Four identical wheels, two driven and two idling, carry the rubber tracks of a small classroom robot; 8,000 are needed a year. Taking the track's middle plane as datum, the 3 mm shaft, 2.5 mm over a flat that runs 9.3 mm back from its tip, comes from inboard and ends 0.3 mm short of that plane, and a bush or washer face stands 9.8 mm inboard. The band is 15.5 mm wide, its inner face runs at 22.8 mm radius, and it has two rows of lugs staggered by half a pitch, each lug 2.4 mm high, 4.2 mm wide at the base, 2.8 mm at the top, and reaching from 1.0 to 6.4 mm off the plane; their pitch is 12.7 mm on a line 1.1 mm outside the inner face. The wheel passes 0.045 N m in use and 0.16 N m in brief stalls, bears up to 13 N of track pull, is fitted by hand, and lives in dry or damp rooms.

The lug line has a radius of about 24 mm, and 2π × 24 / 12.7 gives twelve teeth to a row. They stand in two staggered rows, with a 1.4 mm disc between them that runs between the lugs and guides the band.

At this volume the wheel is injection moulded in PA6 and parted on that disc, so both faces draw with 1° of draft. Six pockets in each face leave spokes and a 1.4 mm web, and every tooth is cored from the notch behind it to avoid thick lumps.

The 3.05 mm D-bore slides over the shaft. Only three ribs, 1.8 mm long on a 2.8 mm circle at its floor, are crushed and grip, so a hand can push the wheel on. A stall puts about 24 MPa mean on the loaded half of the flat and twice that at its edge, which nylon should bear only briefly.

The hub ends 9.5 mm inboard, 0.3 mm clear of the bush or washer.

CAD program (build123d, mm):

```python
"""Sprocket. Six pockets and twelve round lobes in each face; the disc between the rows of lobes guides the track."""

from math import radians, sin, tan
from build123d import *

FROM_FLOOR = (Align.CENTER, Align.CENTER, Align.MIN)
FROM_TOP = (Align.CENTER, Align.CENTER, Align.MAX)
DRAFT = 1
GAUGE = 107.6
TEETH, TIP_R, ROOT_R = 12, 22.8, 19.6
LUG_ANGLE = 360 / TEETH
SPOKES, POCKET_APEX, POCKET_CORNER = 6, 1.9, 0.8
OUTER_POCKETS, INNER_POCKETS = (2.4, 16.7), (1.8, 17.3)  # the width of the spokes, and the radius inside the rim
WEB, DISC_R, POCKET_BLEND = 1.4, TIP_R + 0.1, 0.4
HUB_HALF, RIM_HALF, RIM_R, TOOTH_HALF, TOOTH_ROUND = 7.75, 7.4, 18.7, 7.2, 0.6
LOBE_BASE, LOBE_W, LOBE_R, NOTCH_CORNER = 6.8, 5.8, 2.5, 0.8
DIMPLE_D, DIMPLE_DEEP = 3, 0.3
GATE_D, GATE_H = 1.2, 0.2  # the stub of the gate stays inside the dimple
TOOTH_CORE, TOOTH_CORE_R, TOOTH_CORE_END = (1.7, 2.6), 20.6, 5.2  # each tooth is cored out from the notch behind it
HUB_D, HUB_END = 7, 9.5
BORE_D, BORE_FLAT = 3.05, 1.03  # slides on the N20's D-shaft and on the idler axle
CRUSH_D, CRUSH_W, CRUSH_L, CRUSH_AT = 2.8, 0.45, 1.8, (80, 180, 280)  # three short ribs at the bore's floor are crushed by the shaft and grip it with about 40 N
HUB_CORE_D, HUB_CORE_END = 2.3, 5.8
BOARD_HALF = 43.5
SHAFT_L = 10
LEAD_IN = 0.3
AXLE_TIP_Y = BOARD_HALF + SHAFT_L

lean, half_turn = tan(radians(DRAFT)), radians(180 / SPOKES)
narrow = lean * (RIM_HALF - WEB / 2)
faces = ((Plane.XY, LUG_ANGLE / 2, OUTER_POCKETS), (Plane.XY.reverse(), 0, INNER_POCKETS))
# The outer face is a low dome; on the inner face, rim and hub stand proud
half = [(RIM_R, TOOTH_HALF), (RIM_R, WEB / 2), (DISC_R - lean * WEB / 2, WEB / 2)]
outer = [(0, HUB_HALF), (HUB_D / 2, HUB_HALF), *half]
inner = [(0, HUB_END), (HUB_D / 2 - 0.1, HUB_END), (HUB_D / 2, HUB_HALF), (RIM_R - 0.3, RIM_HALF), *half]
with BuildPart() as lobes:
    with BuildSketch() as outline:
        Circle(ROOT_R)
        with PolarLocations(ROOT_R - 0.5, TEETH):
            reach = TIP_R - ROOT_R + 0.5
            Polygon((0, -LOBE_BASE / 2), (reach, -LOBE_W / 2), (reach, LOBE_W / 2), (0, LOBE_BASE / 2), align=None)
        fillet([v for v in outline.vertices() if v.center().length > TIP_R], LOBE_R)
        fillet([v for v in outline.vertices() if v.center().length < ROOT_R + 0.1], NOTCH_CORNER)
    extrude(amount=TOOTH_HALF - WEB / 2)
    draft(lobes.faces().filter_by(Axis.Z, reverse=True), Plane.XY, DRAFT)
    fillet(lobes.edges().group_by(Axis.Z)[-1], TOOTH_ROUND)
with BuildPart() as sprocket:
    with BuildSketch(Plane.XZ):
        Polygon(*[(r, -z) for r, z in inner], (DISC_R, 0), *reversed(outer), align=None)
    revolve(axis=Axis.Z)
    with Locations(*[plane.offset(WEB / 2).location * Rot(Z=stagger + LUG_ANGLE / 2) for plane, stagger, _ in faces]):
        add(lobes.part)
    for plane, stagger, (spoke, rim) in faces:
        # The pocket as it is at the web; it widens toward the face
        apex = (spoke / 2 + narrow) / sin(half_turn)
        with BuildSketch(mode=Mode.PRIVATE) as pocket:
            Polygon((apex, 0), (apex + TIP_R, -TIP_R * tan(half_turn)), (apex + TIP_R, TIP_R * tan(half_turn)), align=None)
            Circle(rim - narrow, mode=Mode.INTERSECT)
            fillet(pocket.vertices().sort_by(Axis.X)[0], POCKET_APEX)
            fillet([v for v in pocket.vertices() if abs(v.Y) > rim / 3], POCKET_CORNER)
        with BuildSketch(plane.offset(WEB / 2)):
            with PolarLocations(0, SPOKES, 180 / SPOKES):
                add(pocket.sketch)
        extrude(amount=HUB_END, taper=-DRAFT, mode=Mode.SUBTRACT)
        with BuildSketch(plane.offset(WEB / 2)):
            with PolarLocations(TOOTH_CORE_R, TEETH, stagger):
                RectangleRounded(*TOOTH_CORE, 0.5)
        extrude(amount=-TOOTH_CORE_END - WEB / 2, taper=DRAFT, mode=Mode.SUBTRACT)
    floors = [face for face in sprocket.faces().filter_by(Axis.Z) if HUB_D / 2 < face.center().length < RIM_R and abs(face.center().Z) < WEB]
    fillet([edge for face in floors for edge in face.edges()], POCKET_BLEND)
    # D-bore: the shaft's tip stops on its floor
    with BuildSketch(Plane.XY.offset(-HUB_END)):
        Circle(BORE_D / 2)
        with Locations((BORE_FLAT, 0)):
            Rectangle(BORE_D, BORE_D, align=(Align.MIN, Align.CENTER), mode=Mode.SUBTRACT)
    extrude(amount=HUB_END + AXLE_TIP_Y - GAUGE / 2, mode=Mode.SUBTRACT)
    with BuildSketch(Plane.XY.offset(AXLE_TIP_Y - GAUGE / 2)):
        with Locations(*[Rot(Z=angle) * Pos(BORE_D / 2, 0) for angle in CRUSH_AT]):
            Rectangle(CRUSH_W, CRUSH_W)
        Circle(CRUSH_D / 2, mode=Mode.SUBTRACT)
    extrude(amount=-CRUSH_L)
    with Locations((0, 0, -HUB_END)):
        Cone(BORE_D / 2 + LEAD_IN, BORE_FLAT - 0.1, 0.9, align=FROM_FLOOR, mode=Mode.SUBTRACT)
    with BuildSketch(Plane.XY.offset(AXLE_TIP_Y - GAUGE / 2)):
        with Locations((-0.2, 0)):
            Circle(HUB_CORE_D / 2)
    extrude(amount=HUB_CORE_END, taper=DRAFT, mode=Mode.SUBTRACT)
    with Locations((0, 0, HUB_HALF)):
        Cone(DIMPLE_D / 2 - DIMPLE_DEEP, DIMPLE_D / 2, DIMPLE_DEEP, align=FROM_TOP, mode=Mode.SUBTRACT)
    with BuildSketch(Plane.XY.offset(HUB_HALF - DIMPLE_DEEP)):
        Circle(GATE_D / 2)
    extrude(amount=GATE_H, taper=DRAFT)

result = sprocket.part
```
